Rain and splashed mud must stay out of an electronics hull whose top has four equal hatches. Please design the seal that lies under each cover: 80 a year.

From the middle of a hatch:
- The opening is 184 × 110 mm with 8 mm corner radii.
- The flat cover is 240 × 148 mm with 10 mm corners, in aluminium sheet 3 mm thick or more; one hatch has a larger plate instead.
- Ten M5 screws hold it: at x = ±35 and ±106 with y = ±64, and at x = ±106 with y = 0. Their threads go right through the hull's top and are set in thread sealant.

Both faces are powder-coated. The covers come off for service and go back on with the same seal. Expect −10 to 40 °C and sun on the edge.

EPDM stands weather, sun and cold, and recovers after the cover has been off. It must be a firm closed-cell grade. Solid rubber keeps its volume and can only give sideways, so on a land this wide and thin the M5 screws would hardly squeeze it. Closed-cell sheet needs about 0.1 MPa: on 150 cm² that is 1.5 kN, or 150 N a screw. I cut it by laser from 1.5 mm sheet: at 80 a year a cutting die would not pay, and the holes come out in the same pass.

The gasket fills the whole land between opening and cover edge, 28 mm wide at the ends and 19 mm along the sides. That supports the cover on both sides of every screw, so that tightening does not tip its edge down. It also leaves no ledge for mud.

The screw holes are 5.5 mm, clear of the M5 threads. So the gasket does not stop rain that creeps past a screw's head; the thread sealant does, and must be renewed whenever a cover has been off. Between hole and opening at least 6 mm of rubber remains, and 7 mm to the outer edge.

The screws should squeeze it by about a fifth, to 1.2 mm. At a pitch of 0.8 mm that is three eighths of a turn after the cover touches the rubber; driven hard, they would crush it. That closes small waves in the coated sheet without pressing the rubber out sideways.

The model, in FreeCAD:

```python
"""Hatch gasket."""

import FreeCAD as App
import Part
from FreeCAD import Vector

GASKET = 1.5  # drawn as cut; its screws squeeze it by a fifth
CLEAR = {3: 3.4, 4: 4.5, 5: 5.5, 6: 6.6, 8: 9.0, 10: 10.5}
HATCH, COVER = (184, 110), (240, 148)
HATCH_SCREWS = [(x, y) for x in (-106, -35, 35, 106) for y in (-64, 64)] + [(-106, 0), (106, 0)]


def holes(z, points, d, depth):
    """Plain holes down from that height; a through thread is one at its major diameter."""
    return [Part.makeCylinder(d / 2, depth, Vector(x, y, z - depth)) for x, y in points]


def block(x, y, z, radius=0):
    """A block between pairs of coordinates, its upright edges rounded."""
    box = Part.makeBox(x[1] - x[0], y[1] - y[0], z[1] - z[0], Vector(x[0], y[0], z[0]))
    if not radius:
        return box
    upright = [e for e in box.Edges if abs(e.Curve.Direction.z) > 0.9]
    return box.makeFillet(radius, upright)


def both(size):
    return -size / 2, size / 2


gasket = block(both(COVER[0]), both(COVER[1]), (0, GASKET), 10)
gasket = gasket.cut(block(both(HATCH[0]), both(HATCH[1]), (0, GASKET), 8))
gasket = gasket.cut(holes(GASKET, HATCH_SCREWS, CLEAR[5], GASKET))

result = gasket
Part.show(result)
```
